The lower half of a mower's camera head keeps a stereo module dry behind a flat window. Measure back from the plane to which the window is glued, and up from the housing's underside. The window is 1.5 mm thick, 26 mm high and 85 to 104 mm wide, its lower edge 19 mm up. The 13 mm lenses are 32 mm to each side and 31 mm up, and their tips end just behind that plane; the module's bar, 88 mm wide, starts 4 mm back. A cap that carries the module closes the top at 46 mm. The head stands in a pocket with a floor of 64 x 104 mm, whose 2.9 x 13 mm thread-forming screws come from below, through 2.4 mm of floor, at 26 mm back, ±34 mm, and 54 mm back, ±30 mm. This floor has a 15 mm hole under the lead's exit, and an 8 mm hole for a vent 55 mm back and 16 mm to the mower's right. A 4.5 mm lead leaves downward 44 mm back. Hose jets, sun and condensation are to be expected, for 30,000 heads a year.

Water must stay out and the lenses must stay where they are, so I take PC-ABS, which is stiff and glues well, injection moulded with walls of about 2.4 mm. It must be a black, UV-stabilised grade, as plain PC-ABS grows brittle in the sun.

Under the middle of the window's sill a solid front would be about 6 mm thick, which would leave sink marks and voids. So this front is hollowed out from below, which leaves about 2.4 mm under the sill and in front of the room inside, and about 3.5 mm where the two meet. The front overhangs there, so the hollow draws downward and holds no water. Beside the window the front's corners stay solid and grow to about 5 mm thick at the rim. They may still show sink marks or hide voids, so the first mouldings must be cut open there.

The floor's four screw bosses are blind: no screw opens a path inside. The lead passes a 10 mm hole for a sealing grommet, where the floor is thickened to 3 mm to suit it. A 3 mm hole under a membrane lets the head breathe, against fog on the window.

The window sits in a recess that flares by 12 degrees at the sides and 30 degrees at the sill. This lets a slide draw out forward, and water runs off the sloping sill. The same slide forms the two 13.6 mm lens holes. Above the floor the housing widens upward to a rim about 80 x 129 mm, onto which the cap is bonded.

CAD program (CadQuery, mm):

```python
"""Camera housing.

x runs back, y to the mower's right and z up. The window is glued to the plane x = -110, and the underside lies at z = 186.
"""

import math
import cadquery as cq

WALL = 3.0  # floor at the grommet
THIN = 2.4  # walls and floor
FINE_DRAFT = 0.6  # ribs, bosses and cores
THIN_CORNER_R = 1.2
SMALL = dict(d=2.9, boss=6.2, pilot=2.3, clear=3.2)  # thread-forming screws that hold the head from below
HEAD_Z = (186, 204, 232)  # seat, sill, top of the black housing
HEAD = [
    [(-108, 0, 150), (-101, 45, 14), (-68, 53, 60), (-43, 47, 12)],
    [(-116, 0, 150), (-109, 52, 14), (-68, 61, 60), (-37, 54, 12)],
    [(-125, 0, 150), (-112, 62, 12), (-68, 65, 60), (-34, 57, 12)],
]
HEAD_SCREWS = [(-84, 34), (-56, 30)]  # into blind bosses
HEAD_VENT = (-55, 16, 3, 10)  # x, y, hole, membrane
WINDOW_X = -110
WINDOW_HALF = (43, 53)  # at the sill and at the top
WINDOW_FLARE = (12, 30)  # at the sides and at the sill
LENS_Y, LENS_Z, LENS_D = 32, 217, 13
GROMMET = dict(hole=10, flange=14, barb=11.2, lip=1.8, panel=2.2)
CAMERA_LEAD = (-66, 0)
UP = (0, 0, 1)
DOWN = (0, 0, -1)
BACK = (1, 0, 0)
SIDES = (-1, 1)


def tan(degrees):
    return math.tan(math.radians(degrees))


def both(points):
    """Each point on the left side and on the right."""
    return [(p[0], side * p[1], *p[2:]) for p in points for side in SIDES]


def mirrored(half):
    """A whole outline from its half at +y."""
    return [*half, *((p[0], -p[1], *p[2:]) for p in reversed(half) if p[1])]


def outline(workplane, corners, inset=0.0):
    """A closed wire through corners (x, y, radius), drawn in by inset."""
    points = [cq.Vector(c[0], c[1]) for c in corners]
    turn = math.copysign(1, sum(a.cross(b).z for a, b in zip(points, points[1:] + points[:1])))
    sketch = workplane
    for k, p in enumerate(points):
        a, b = (p - points[k - 1]).normalized(), (points[(k + 1) % len(points)] - p).normalized()
        inward = cq.Vector(-a.y - b.y, a.x + b.x) * turn
        p = p + inward * (inset / (1 + a.dot(b)))
        radius = corners[k][2] if len(corners[k]) > 2 else 0
        start = p
        if radius:
            radius = max(radius - inset * turn * math.copysign(1, a.cross(b).z), 0.4)
            half = math.acos(a.dot(b)) / 2
            reach = radius * math.tan(half)
            start = p - a * reach
        sketch = sketch.lineTo(start.x, start.y) if k else sketch.moveTo(start.x, start.y)
        if radius:
            middle = p + (b - a).normalized() * (radius / math.cos(half) - radius)
            end = p + b * reach
            sketch = sketch.threePointArc((middle.x, middle.y), (end.x, end.y))
    return sketch.close()


def boss(tip, way, d, length, draft=FINE_DRAFT):
    """A drafted boss, d across at its tip, whose root lies along way."""
    return cq.Solid.makeCone(d / 2, d / 2 + length * tan(draft), length, cq.Vector(*tip), cq.Vector(*way))


def bore(d, depth, lead=0.5, draft=0.0):
    """A hole with a lead-in chamfer at its mouth."""
    profile = [(0, 0), (d / 2 + lead, 0), (d / 2, lead), (d / 2 - depth * tan(draft), depth), (0, depth)]
    return cq.Workplane("XZ").polyline(profile).close().revolve(360, (0, 0, 0), (0, 1, 0))


def pilot(screw, depth):
    """The cored hole for a thread-forming screw."""
    return bore(screw["pilot"] + 0.1, depth, 0.5, 0.55)


def head(inset):
    """The camera housing as a solid, inset under its outer surface."""
    heights = (HEAD_Z[0] + inset, HEAD_Z[1], HEAD_Z[2])
    flare = 0.45 * inset
    rings = [
        outline(cq.Workplane("XY", origin=(0, 0, z)), mirrored(half), inset - flare * (k == 0)).val()
        for k, (half, z) in enumerate(zip(HEAD, heights))
    ]
    return cq.Workplane(obj=cq.Solid.makeLoft(rings, True))


def window_recess(reach=24):
    """The recess for the window, flaring toward the front."""
    rings, lean = [], (WINDOW_HALF[1] + 3 - WINDOW_HALF[0]) / (HEAD_Z[2] + 7 - HEAD_Z[1])
    for depth in (0, reach):
        wider, lower = (depth * tan(angle) for angle in WINDOW_FLARE)
        half = [(HEAD_Z[1] + 1 - lower, WINDOW_HALF[0] + wider - lower * lean, 4), (HEAD_Z[2] + 8, WINDOW_HALF[1] + 3 + wider)]
        plane = cq.Plane((WINDOW_X - depth, 0, 0), UP, BACK)
        rings.append(outline(cq.Workplane(plane), mirrored(half)).val())
    return cq.Workplane(obj=cq.Solid.makeLoft(rings, True))


def head_room(wall):
    """The room in the housing, behind the drafted back of the window's recess."""
    ahead = [(-150, 180), (WINDOW_X + wall + 0.6, 180), (WINDOW_X + wall - 0.1, 240), (-150, 240)]
    return head(wall).cut(cq.Workplane("XZ", origin=(0, 80, 0)).polyline(ahead).close().extrude(160))


def sill_hollow(wall):
    """The hollow under the window's sill. It opens downward, and leaves a wall under the sill and ahead of the room."""
    sill = lambda x: HEAD_Z[1] + 1 + (x - WINDOW_X) * tan(WINDOW_FLARE[1])
    back, front = WINDOW_X + wall + 0.3, WINDOW_X - 20  # back: the room's front at the sill's height
    section = [(back + 0.3, 180), (back, sill(back), wall + 0.5), (front, sill(front)), (front, 180)]
    return outline(cq.Workplane("XZ", origin=(0, 80, 0)), section, wall).extrude(160)


def make_camera_housing():
    floor = HEAD_Z[0] + THIN
    room = head_room(THIN).faces("<Z").edges().fillet(THIN_CORNER_R)
    lenses = (
        cq.Workplane("YZ", origin=(WINDOW_X - 1, 0, 0))
        .pushPoints([(side * LENS_Y, LENS_Z) for side in SIDES])
        .circle((LENS_D + 0.6) / 2)
        .extrude(5)
    )
    housing = (
        head(0).faces("<Z").edges().fillet(THIN_CORNER_R + THIN)
        .cut(room)
        .cut(window_recess())
        .cut(sill_hollow(THIN))
        .cut(lenses)
    )
    # a seat for the grommet, blind bosses for the screws, and holes for the lead and the vent
    housing = housing.union(
        cq.Workplane(obj=boss((*CAMERA_LEAD, HEAD_Z[0] + WALL), DOWN, GROMMET["flange"] + 2, WALL - THIN, 30))
    )
    for x, y in both(HEAD_SCREWS):
        housing = housing.union(cq.Workplane(obj=boss((x, y, floor + 12), DOWN, SMALL["boss"], 13)))
        housing = housing.cut(pilot(SMALL, 12.4).translate((x, y, HEAD_Z[0])))
    holes = (
        cq.Workplane("XY", origin=(0, 0, floor + 1))
        .moveTo(*CAMERA_LEAD).circle(GROMMET["hole"] / 2)
        .moveTo(*HEAD_VENT[:2]).circle(HEAD_VENT[2] / 2)
        .extrude(-5)
    )
    return housing.cut(holes)


result = make_camera_housing()
```
